This tube turns a jet of compressed air into vacuum in three stages. 1,000 a year. Heights are from its outlet end.

- It slides into an 18 mm bore with 7 mm suction ports at 26, 54 and 82. O-rings 15 x 1.5 must part the stages.
- Outlet: a retainer with a 16 mm bore takes the first 8 mm and stops the tube on its end ring, 16 to 18.8 across. An M3 screw at height 4, on the same side as the suction ports, reaches in to radius 6.7 and keys it.
- Top, at 90: a brass nozzle with an 8.08 shank, 8 long, and a tip 3 mm longer. Its throat is 1.2 mm.
- Rubber flaps hang over the lower two ports. Each has a root bead 2 high and 2.4 thick with its underside at 37.5 or 65.5, a 0.8 tongue, and a 1.8 x 1.5 peg at mid-bead.

End thrust is 254 N at the rated 1.0 MPa.

A thousand a year doesn't pay for a mould with these grooves and cross holes, so I turn the tube from acetal bar and cross-drill it.

The jet passes bores of 3, 5 and 8 mm, each wider because more air has joined, then a cone that opens to 10.5 mm at the outlet. Side inlets of 4.5, 5 and 6 mm feed the stages. Between the lands the tube necks down to 12 mm, which leaves a 3 mm ring for the incoming air and room for the flaps to swing.

Three 17.8 mm lands carry grooves of 15.6 mm, so the 1.5 mm rings have 1.2 mm of room and are squeezed 20%. The upper two lands also have a 14 mm root groove, 0.4 mm tight on the bead, and a 1.6 mm hole that grips the peg.

The thrust is felt most beside the 6 mm inlets, where 37 mm² is left: 254 N gives about 7 MPa, easy for acetal.

The model, in CadQuery:

```python
"""Ejector tube."""

from math import radians, tan
import cadquery as cq

BORE_D = 18
RETAINER_L = 40
KEY_L, KEY_HOLE, KEY_TOP = 3, 3.1, 9.7  # a set screw reaches into a hole in the ejector's spigot
EJECTOR_L, TAIL, LAND_D, NECK_D, LAND_L, STAGE = 90, (15.8, 8), 17.8, 12, 10, 28
LAND_Z = [TAIL[1] + k * STAGE for k in range(3)]
MIXERS = [(8, 31, 6), (5, 58, 5), (3, 79.5, 4.5)]  # last stage first: bore, place and size of its side inlet
SOCKET_D, SOCKET_L, SOCKET_MOUTH, DIFFUSER = 8, 13, 8.8, (10.5, 22)
RING_GROOVE = (15.6, 2)
RING_UP = 7
FLAP_T = 0.8
FLAP_ROOT = (14, 2)
FLAP_UP = 1.5
PEG_D = 1.8
PEG_HOLE = 2.2
PEG_FIT = 0.2  # the peg sticks in its hole, so the flap stays on while the ejector goes in
EJECTOR_Z = RETAINER_L - TAIL[1]
KEY_Z = RETAINER_L - TAIL[1] / 2
PEG_Z = [z + FLAP_UP + FLAP_ROOT[1] / 2 for z in LAND_Z[1:]]


def point(d, angle=118):
    """The length of a drill's point."""
    return d / 2 / tan(radians(angle / 2))


def drilled(d, depth, angle=118):
    """The room that a drill leaves below the origin; depth is that of its full diameter."""
    return turned((0, 0), (0, -depth - point(d, angle)), (d, -depth), (d, 0))


def turned(*profile):
    """A round body about Z, from (diameter, z) points."""
    return (
        cq.Workplane("XZ")
        .polyline([(d / 2, z) for d, z in profile])
        .close()
        .revolve(360, (0, 0, 0), (0, 1, 0))
    )


def ejector_outline():
    """(diameter, z) from the outlet: the spigot, then three lands with an O-ring groove; the upper two also hold a flap's root."""
    lip_d, (groove_d, groove_w) = BORE_D - 2 * FLAP_T, RING_GROOVE
    line = [(TAIL[0], 0), TAIL, (LAND_D, TAIL[1])]
    for z in LAND_Z:
        root, ring = z + FLAP_UP, z + RING_UP - groove_w / 2
        if z > LAND_Z[0]:
            line += [(NECK_D, z), (lip_d, z), (lip_d, root), (FLAP_ROOT[0], root), (FLAP_ROOT[0], root + FLAP_ROOT[1]), (LAND_D, root + FLAP_ROOT[1])]
        line += [(LAND_D, ring), (groove_d, ring), (groove_d, ring + groove_w), (LAND_D, ring + groove_w), (LAND_D, z + LAND_L), (NECK_D, z + LAND_L)]
    return line + [(NECK_D, EJECTOR_L)]


tube = turned((0, 0), *ejector_outline(), (0, EJECTOR_L))
for d, z, _ in MIXERS[:2]:
    tube = tube.cut(drilled(d, z).rotate((0, 0, 0), (1, 0, 0), 180))
tube = tube.cut(cq.Workplane("XY").circle(MIXERS[2][0] / 2).extrude(EJECTOR_L))
tube = tube.cut(turned((0, 0), (DIFFUSER[0], 0), (MIXERS[0][0], DIFFUSER[1]), (0, DIFFUSER[1])))

tube = tube.cut(drilled(SOCKET_D, SOCKET_L).translate((0, 0, EJECTOR_L)))
tube = tube.cut(turned((0, EJECTOR_L - point(SOCKET_MOUTH, 60)), (SOCKET_MOUTH, EJECTOR_L), (0, EJECTOR_L)))

for _, z, d in MIXERS:
    tube = tube.cut(cq.Workplane("YZ", origin=(0, 0, z)).circle(d / 2).extrude(LAND_D, both=True))
for z in PEG_Z:
    tube = tube.cut(
        cq.Workplane("YZ", origin=(FLAP_ROOT[0] / 2, 0, z)).circle((PEG_D - PEG_FIT) / 2).extrude(-PEG_HOLE)
    )
tube = tube.cut(
    cq.Workplane("YZ", origin=(KEY_TOP, 0, KEY_Z - EJECTOR_Z)).circle(KEY_HOLE / 2).extrude(-KEY_L)
)

result = tube
```
